Behind the wet cloth of a mopping robot a small wheel carries the tail, so that the cloth isn't crushed. Its axle is a fixed steel pin, 2 mm thick and 12 long, 6.5 mm above the floor. The pin sits in two ears 7.4 apart, and the slot in the plate round the wheel starts 6.8 ahead of the axle and is open at the rear, where the plate ends 6 behind the axle.

The wheel always points straight ahead, yet the robot also turns on the spot and drags it sideways. Top speed is 0.3 m/s, and up to 20 N rests on it if the robot tips back. Water, grit and hair are normal, and it must not mark wooden floors. We build 100,000 robots a year with one each.

The axle's height sets the radius: 6.5 mm at the middle of the tread. From there the tread falls to 6.4 halfway out and 6.1 near the edges. This crown lets the wheel slide sideways in a turn without an edge digging into the floor.

I mould it in acetal, which runs on a steel pin without grease and hardly swells in water. The bore is 2.15 at the middle and opens slightly toward both ends for draft. The hub is 7 long, leaving 0.2 to each ear. So a new bore touches the pin only at its middle. Once 0.01 has worn away there, 2 mm of its length carry, and 20 N give 20/(2 × 2) = 5 MPa. Acetal yields at about 60, so the bore simply wears in; after 0.04 of wear it bears along all 7, at 20/(2 × 7) = 1.4 MPa. At 0.3 m/s the wheel makes 7 turns a second, so the bore slides at only 0.05 m/s.

Both sides are cored out, leaving a rim of 1.6 at its edges and 2.1 at the web, a hub wall of 1.6 to 1.8 and a web of 2.2. Nearly even walls keep the tread round as it cools. The two halves are alike, so it goes in either way.

CAD program (OpenSCAD, mm):

```openscad
// Tail roller. The origin is the wheel's centre, and its axle lies along z.

$fn = 96;

DRAFT = 0.6;
LEAN = tan(DRAFT);
GEAR_BORE = 2.15;
TAIL_R = 6.5;
TAIL_W = 7;

r = TAIL_R;
width = TAIL_W;
hole = GEAR_BORE;

half = width / 2;
hub_r = hole / 2 + 1.6;
rim = r - width / 18 - 1.6;
side = [
    [hole / 2 + half * LEAN, half],
    [hub_r, half],
    [hub_r + 0.2, 1.1],
    [rim - 0.2, 1.1],
    [rim, half - 0.3],
    [r - width / 18, half - 0.3],
    [r - width / 70, half / 2]
];

// A profile of (r, z) points revolved about the z axis.
module turned(profile) {
    rotate_extrude() polygon(profile);
}

turned(concat(
    [[hole / 2, 0]],
    side,
    [[r, 0]],
    [for (i = [len(side) - 1 : -1 : 0]) [side[i][0], -side[i][1]]]
));
```
